Two sealed batteries stand end to end on the 2 mm steel floor of the mower's rear housing. Each is 77 × 181 mm in plan, 170 mm high, weighs 6.8 kg and has 4 mm corner radii. Something must keep their feet from sliding when the machine works on a 45° bank and hits bumps; reckon with 670 N sideways, which is 5 g on both. With the datum at the centre of the pair, two M6 studs rise through the floor at 193 mm to either side along the row. They pull down a bar over the batteries, and a 10 mm nut on each locks it at floor level. The flat floor runs 81 mm forward and 51 mm rearward of the datum. Expect damp and some dust. We build 400 machines a year, one set in each.

Only the batteries' feet need holding sideways, because the bar above holds them down. A flat ring does that with a single cut and no bends. The opening is 78.5 × 363.5 mm, 1.5 mm larger than the pair each way, so the blocks drop in without rattling far. Its corners have 3 mm radii, smaller than the batteries' 4 mm, so the blocks meet the straight sides first.

I use 6 mm S235, laser cut and welded to the floor. The long sides are 8.25 mm wide and backed by the sheet they stand on. The ends widen to 23 mm to take 6.6 mm holes for the studs. There the plate also stiffens the thin floor where the nuts clamp. Outside it measures 95 × 410 mm, and its rear edge at 47.5 mm stays on the flat floor.

The model, in FreeCAD:

```python
"""Battery frame."""

import FreeCAD as App
import Part
from FreeCAD import Vector

CLEAR = {3: 3.4, 4: 4.5, 5: 5.5, 6: 6.6, 8: 9, 10: 11}
LEVER = 6
BATTERY = (77, 181, 170)
BATTERY_PLAY = 1.5
CLAMP_Y = BATTERY[1] + 12


def rounded_box(width, length, height, radius):
    """Box centred on the origin in x and y, with rounded upright edges."""
    box = Part.makeBox(width, length, height, Vector(-width / 2, -length / 2, 0))
    upright = [e for e in box.Edges if e.BoundBox.ZLength > height / 2]
    return box.makeFillet(radius, upright)


frame = rounded_box(BATTERY[0] + 18, 2 * CLAMP_Y + 24, LEVER, 4)
opening = rounded_box(BATTERY[0] + BATTERY_PLAY, 2 * BATTERY[1] + BATTERY_PLAY, LEVER, 3)
holes = [Part.makeCylinder(CLEAR[6] / 2, LEVER, Vector(0, y, 0)) for y in (-CLAMP_Y, CLAMP_Y)]

result = frame.cut([opening] + holes)
Part.show(result)
```
